Two flat horns stand upright on a robot's arm, one above each side of the link. They are fixed only at their feet, so their upper parts need tying together.

What the tie must do:

- hold the horns' inner faces 83.5 mm apart and parallel;
- meet each horn at a 3.4 mm hole, 33 mm above the link; the horns are 6 mm thick, and M3 × 12 screws enter from outside;
- take 100 N from a hand that grasps one horn and pushes it sideways;
- come off with a hex key.

The arm is used indoors. Four ties are needed a year, and low mass is welcome.

A plain round bar with a thread in each end does the job; a tube would need plugs for the threads.

The bar is 6061-T6, 10 mm in diameter. That leaves 3.5 mm of metal round an M3 thread, and gives each horn a flat seat 9 mm across, which keeps it square. The push of 100 N puts little more than 1 MPa of compression into the bar, and about 30 MPa of bending if the hand is 30 mm above it.

It is sawn from stock, then faced at both ends to 83.5 mm, because this length sets the horns' spacing. The M3 × 12 screws pass through 6 mm of horn and engage 6 mm; the threads are 8 mm deep, so the screws clamp before they bottom. Half-millimetre chamfers break the end edges.

The model, in CadQuery:

```python
"""Horn spacer."""

import cadquery as cq

lead_in = 0.5
pitches = {2: 0.4, 3: 0.5, 4: 0.7, 5: 0.8, 6: 1}
link_w = 100
link_wall = 2
inside_w = link_w - 2 * link_wall
horn_t = 6
horn_spacer_d = 10
cartridge_w = inside_w - 1
side_t = 5.5
side_y = cartridge_w / 2 - side_t


def tapped(end, size, depth):
    """A tapped hole down from z = end; a blind hole ends in the drill's point."""
    d = size - pitches[size]
    drilled = depth + 3 * pitches[size]
    return (
        cq.Workplane("XZ")
        .polyline([
            (0, end),
            (size / 2, end),
            (size / 2, end - depth),
            (d / 2, end - depth),
            (d / 2, end - drilled),
            (0, end - drilled - 0.3 * d),
        ])
        .close()
        .revolve(360, (0, 0), (0, 1))
    )


plate_middle = side_y + side_t / 2
horn_spacer_end = plate_middle - horn_t / 2
horn_spacer_hole = tapped(horn_spacer_end, 3, 8)

result = (
    cq.Workplane("XY")
    .circle(horn_spacer_d / 2)
    .extrude(horn_spacer_end, both=True)
    .faces("<Z or >Z")
    .edges()
    .chamfer(lead_in)
    .cut(horn_spacer_hole)
    .cut(horn_spacer_hole.mirror("XY"))
)
```
